Between the two 1.5 mm plates of a drone's centre frame, whose inner faces are 46 mm apart, an upright wall is needed across the nose to stop the plates from sliding sideways over each other. Both plates have two slots for it, 12.2 x 1.7 mm, 34 mm either side of the centreline, and the neighbouring walls leave 104 mm of length. A cable grommet that snaps into a 12 mm hole in 1.5 mm sheet sits on the centreline, 10 mm above mid-height; a 3 kg payload swinging at 1 g brings 30 N of side load, the aircraft works outdoors, and 150 are made a year.

The slots and the grommet both suit 1.5 mm sheet, so I cut the web from 6061 of that thickness by laser, then tumble and anodise it.

It is 92 mm long, which leaves 6 mm to the neighbouring wall at each end. The body is 46 mm high, so its long edges are shoulders that hold the plates apart. Two tabs 12 mm wide run on through each plate and end flush with its outer face, where nothing can catch. They need no screws: once the plates are bolted together elsewhere, the web cannot leave.

The 30 N is shared by two tabs of 12 x 1.5 mm, under 1 MPa in shear. The 12 mm grommet hole leaves 7 mm of sheet to the upper edge.

CAD program (OpenSCAD, mm):

```openscad
// Nose web, drawn lying flat: y is up when it is fitted, and the origin is at mid-height on the centreline.

$fn = 96;

sheet = 1.5;
frame_h = 46;
tab_w = 12;
nose_web_l = 92;
nose_grommet = [8, 12];
nose_grommet_z = 10;

module web_blank(length) {
    square([length, frame_h], center = true);
    for (side = [1, -1])
        translate([side * (length / 2 - tab_w), 0])
            square([tab_w, frame_h + 2 * sheet], center = true);
}

linear_extrude(height = sheet)
    difference() {
        web_blank(nose_web_l);
        translate([0, nose_grommet_z])
            circle(d = nose_grommet[1]);  // for the cable grommet
    }
```
